Sheet-metal rails and a control panel are bolted to the square posts of a welded generator frame. This part gives each bolt its thread.

1. It is welded edge-on to the flat inner face of a post 25 mm wide.
2. The bolt is M6 x 12. Its axis is 11 mm from the post's face and square to the sheet, which is up to 2 mm thick and lies flat on the part. The rail's sheet ends 0.5 mm from the post.
3. The bolt is done up from one side, with one hand.
4. The load on one bolt is 300 N along the post, jolts included.
5. The thread must survive coating of the frame and repeated removal of the rail.
6. Five go into each set: 15,000 a year.

With one hand on the bolt and none for a nut, the thread has to be in the part itself. In S235 plate 6 mm thick, an M6 thread engages over one full diameter, a little more than in a standard nut. The 12 mm bolt passes 2 mm of sheet and still fills it.

The plate is 18 x 18 mm. The hole is 11 mm from the welded edge, as the rail asks, and 7 mm from the opposite one. At the weld, 300 N x 11 mm = 3.3 N m acts on a section 6 thick and 18 high, which gives 10 MPa. Strength therefore doesn't set the size; thread length and room for the weld do.

The blank is laser-cut, then drilled and tapped in a jig. It is welded to the post along its back, top and bottom edges; the face under the sheet stays free of weld, as a bead there would hold the rail off. The thread is masked while the frame is powder-coated.

The model, in build123d:

```python
"""Rail tab. The origin is on the bolt's axis, in the face that the sheet lies on; the post's face is at x = 11."""

from math import acos, sin, tan
from build123d import *

LENGTH = 700
TUBE = 25
INNER_X = LENGTH / 2 - TUBE
RAIL_BOLT_X = 314
TAB_T = 6
ADD = Mode.ADD
CUT = Mode.SUBTRACT


def corners(w, h, about=(0, 0)):
    return [(about[0] + i * w / 2, about[1] + j * h / 2) for i, j in ((1, -1), (1, 1), (-1, 1), (-1, -1))]


def disc(d, about=(0, 0), bore=0):
    circle = lambda size: Wire.make_circle(size / 2, Plane(origin=about))
    return Face(circle(d), [circle(bore)] if bore else [])


def joined(arcs):
    """The face inside a chain of arcs (start, middle, end) and points, with straight lines between them."""
    edges = []
    for arc, following in zip(arcs, arcs[1:] + arcs[:1]):
        if len(arc) > 1:
            edges.append(Edge.make_three_point_arc(*arc) if len(arc) == 3 else Edge.make_line(*arc))
        if (Vector(arc[-1]) - Vector(following[0])).length > 1e-6:
            edges.append(Edge.make_line(arc[-1], following[0]))
    face = Face(Wire(edges))
    return face if face.normal_at().Z > 0 else -face


def corner_arc(before, corner, after, r):
    a, b = (before - corner).normalized(), (after - corner).normalized()
    half = acos(a.dot(b)) / 2
    return corner + a * (r / tan(half)), corner + (a + b).normalized() * (r / sin(half) - r), corner + b * (r / tan(half))


def corner_cut(before, corner, after, size):
    if size > 0:
        return corner_arc(before, corner, after, size)
    return [corner - (p - corner).normalized() * size for p in (before, after)] if size else [corner]


def corner_cuts(points):
    p = [Vector(q[0], q[1]) for q in points]
    return [corner_cut(p[k - 1], p[k], p[(k + 1) % len(p)], sum(q[2:])) for k, q in enumerate(points)]


def outline(*points):
    """A polygon; a third number rounds that corner, or chamfers it if negative."""
    return joined(corner_cuts(points))


def oblong(w, h, r=0, about=(0, 0)):
    return outline(*[(*p, r) for p in corners(w, h, about)])


def span(u0, u1, v0, v1, r=0):
    return oblong(abs(u1 - u0), abs(v1 - v0), r, ((u0 + u1) / 2, (v0 + v1) / 2))


def pad(plane, faces, start, end, mode=ADD):
    faces = faces if isinstance(faces, list) else [faces]
    add([Solid.extrude(plane.offset(start) * face, plane.z_dir * (end - start)) for face in faces], mode=mode)


def along_z(faces, start, end, mode=ADD):
    """Extrudes a sketch in (x, y)."""
    pad(Plane.XY, faces, start, end, mode)


with BuildPart() as tab:
    along_z(span(-7, INNER_X - RAIL_BOLT_X, -9, 9), 0, TAB_T)
    along_z(disc(6), 0, TAB_T, CUT)

result = tab.part
```
